A loose tube, 133.35 mm outside, leads quench gas from a furnace's inlet port into the hot zone. Rings at three places keep it in position, and one part should do for all. Distances are from the chamber's axis, outward.

- At 412.7 mm, on the tube: it stops the tube from sliding on through a 133.95 mm opening in the hot zone's skin.
- At the tube's outer end, 584 mm: it guides the tube in a 152.4 mm bore.
- At 590 mm, fixed in the next duct's mouth, also of 152.4 mm bore: it keeps the tube from backing out.
- The tube is pushed in through the 152.4 mm bore with the first two in place.
- As the zone heats, its opening rises 5.3 mm and moves 4.3 mm outward and 2.5 mm toward the furnace's rear. The tube must tilt and follow without jamming.
- Three per furnace: 36 a year.

Stop, guide and keeper can all be the same flat ring, cut by laser from 3.04 mm stainless sheet. Stainless steel stands the hot skin and welds to the tube.

Outside it is 151.8 mm, 0.6 mm less than the bore it slides through. On the skin it overlaps the opening by (151.8 − 133.95) / 2 = 8.9 mm. Its own bore, 133.55 mm, slips over the tube for welding.

A thin guide matters because the tube tilts: 5.3 mm up and 2.5 mm back make 5.9 mm over the 165 mm between skin and guide, which sits at 578 mm for the reason given below, or 0.036. A ring 3 mm long uses up 0.1 mm of the play at most. A sleeve 20 mm long would use about 0.7 mm, more than there is, and jam.

In the duct's mouth, ring meets ring: the tube alone would pass this bore, but the ring on its end can't. But the 6 mm that the brief leaves between them is too little. The skin pushes the tube 4.3 mm outward, and the tilt adds up to 151.8 / 2 × 0.036 = 2.7 mm at each end: the ring on the skin rides on one edge, and the ring at the outer end leads with the opposite one. Between these two rings the tube itself grows by up to 165 × 4.3 / 412.7 = 1.7 mm, if it gets as hot as the skin. That makes up to 4.3 + 2 × 2.7 + 1.7 = 11.4 mm, so a hot tube that ends at 584 mm would jam against the keeper, at worst more than 5 mm short of room. The tube's designer is therefore asked to make it 6 mm shorter, which puts its outer end and the guide at 578 mm and leaves 12 mm. The ring itself is the same at either length.

CAD program (OpenSCAD, mm):

```openscad
// Spigot ring. One bears on the plenum's skin, one guides the spigot's far end, and one in the duct's mouth keeps it in.

$fn = 256;

GA11 = 3.04;
SPIGOT_D = 133.35;
SPIGOT_RING_D = 151.8;
eps = 0.01;

d = SPIGOT_RING_D;
wall = (SPIGOT_RING_D - SPIGOT_D - 0.2) / 2;
length = GA11;

module ring(outer, inner, z0, z1) {
    translate([0, 0, z0])
        difference() {
            cylinder(h = z1 - z0, d = outer);
            translate([0, 0, -eps])
                cylinder(h = z1 - z0 + 2 * eps, d = inner);
        }
}

ring(d, d - 2 * wall, 0, length);
```
